A robot's hub motor has a fixed 15 mm axle with two flats 12 mm apart, lying in a groove that is open at the bottom; this part closes the groove and keeps the axle from turning under 12 N m of motor torque. From the axle's centre, the lower flat is 6 mm down, the lug's underside is 5.5 mm down, and the lug has M5 threads 14 mm in front and behind. The lug is 26 mm wide and 42 mm long, and the motor's brake stands only 0.5 mm beyond its outer face. The wheel's load, about 235 N upward, acts 40 mm outside the lug's outer face: it presses the axle into the groove there, but tips the axle's inner end down onto this part. The yearly need is 1,600.

A flat plate does the job, because the flat stands 0.5 mm below the lug and all the screw force goes into the axle. I cut it from 6 mm S355 by laser, drill two 5.5 mm holes, then tumble and zinc plate it.

The flats are 9 mm wide. To turn, the axle must shift the pressure to opposite edges, so 12 N m needs at least 12,000 / 9 = 1,330 N of clamping. With 2 kN in each screw, 4 kN holds 36 N m. That bends the plate to 2,000 N × 11.75 mm / 156 mm³ = 150 MPa. The screws need a set torque: at 5 kN each the plate would yield.

The clamp also keeps the wheel from tipping. About the lug's outer edge the wheel's load turns the axle with 235 N × 40 mm = 9.4 N m. The screws' 4 kN act 13 mm in from that edge and hold 52 N m.

The plate is 26 mm wide, flush with the lug, because the brake leaves no room for more. It is 44 mm long, which covers the lug.

The model, in build123d:

```python
"""Axle clamp. The origin lies in the middle of its underside, 12 mm below the axle's centre; x runs along the axle, z up."""

from build123d import *

CLEAR = {2: 2.4, 3: 3.4, 4: 4.5, 5: 5.5, 6: 6.6}
ROCKER_W = 26
LUG_L = 42
CLAMP_SCREW_Y = 14
CLAMP_T = 6
DOWN = (Align.CENTER, Align.CENTER, Align.MAX)


def rounded(width, length, radius, x=0, y=0, z=0):
    with BuildSketch(Plane.XY.offset(z)) as sketch:
        with Locations((x, y)):
            RectangleRounded(width, length, radius)
    return sketch.sketch


def holes(places, d, depth=None):
    """Holes along -z of each place; through all if no depth is given."""
    with Locations(*places):
        if depth:
            Cylinder(d / 2, depth, align=DOWN, mode=Mode.SUBTRACT)
        else:
            Hole(d / 2)


with BuildPart() as part:
    extrude(rounded(ROCKER_W, LUG_L + 2, 4), CLAMP_T)
    holes([(0, -CLAMP_SCREW_Y), (0, CLAMP_SCREW_Y)], CLEAR[5])

result = part.part
```
